- The core of a small centrifuge's plastic rotor hub: it joins the hub to the motor shaft and keeps it true at 7,000 rpm.
- All heights are measured down from the shaft's upper end.
- Shaft: steel, 3.17 mm, with a flat 1.2 mm from the axis over the top 10.5 mm.
- Hub: moulded acetal, 14.7 mm in diameter, with a wider flange from 3.5 to 6.5 mm. Its closed top rests on the shaft's end. Two spring clips, when pinched, come to about 4.7 mm from the axis level with that end.
- Below: a fixed neck round the shaft, its top at 12.8 mm.
- Beside: a cover's rim, 12 to 16 mm from the axis, stands up to 10 mm. The hub is fitted after the cover, so any tool must reach it over this rim.
- Loads: 0.03 N·m in starting and braking; 1.8 N of rotating imbalance at about 7 mm; about 30 N upward if a user tugs at the rotor.
- 5 to 40 °C; 20,000 pieces a year.

Acetal creeps under a tightened screw, so the hub gets a metal core for thread and bore. C360 brass cuts cleanly, which suits turning from bar at this number. Bore and outside are made in one chucking, so that the acetal round the core is evenly thick.

The bore is reamed to 3.19 mm, 0.02 mm over the shaft, so the set screw can push the hub only 0.01 mm aside. The core is 11.5 mm long. The imbalance acts within that length, and 1.3 mm remains above the neck.

The outside is 9.2 mm, just inside the pinched clips. It is knurled, and the hub is moulded over it. Torque loads the knurl with only 0.03 / 0.0046 = 6.5 N.

The M3 cross hole lies 8.3 mm below the shaft's end: under the hub's flange, on the flat, and high enough for the key to pass over the cover. The wall gives 3 mm of thread, six turns. The hole is drilled and tapped after moulding, through hub and core together, so the screw also ties the two against a tug.

The model, in CadQuery:

```python
"""Hub core.

Heights run upward. The solid stands on z = 0, its lower end, and its top at 11.5 is level with the shaft's end.
SET_SCREW_Z and CORE_Z count from the top of the hub's flange, 3.5 mm below the shaft's end.
"""

import cadquery as cq

GAP = 0.3
SQUARE = 17.5
CONE_D = SQUARE - GAP
SET_SCREW_Z = -4.8
CORE_D, CORE_L, CORE_Z, CORE_BORE, CORE_CHAMFER = 9.2, 11.5, -8, 3.19, 0.3


def set_screw_hole():
    """M3, tapped through hub and core together."""
    return (
        cq.Workplane("XZ", origin=(0, 0, SET_SCREW_Z))
        .circle(1.5)
        .extrude(CONE_D / 2)
    )


def core_blank():
    """Knurled where the hub is moulded over it."""
    return (
        cq.Workplane("XY")
        .circle(CORE_D / 2)
        .extrude(CORE_L)
        .faces(">Z")
        .edges()
        .chamfer(CORE_CHAMFER)
        .faces(">Z")
        .workplane()
        .hole(CORE_BORE)
    )


result = core_blank().cut(set_screw_hole().translate((0, 0, -CORE_Z)))
```
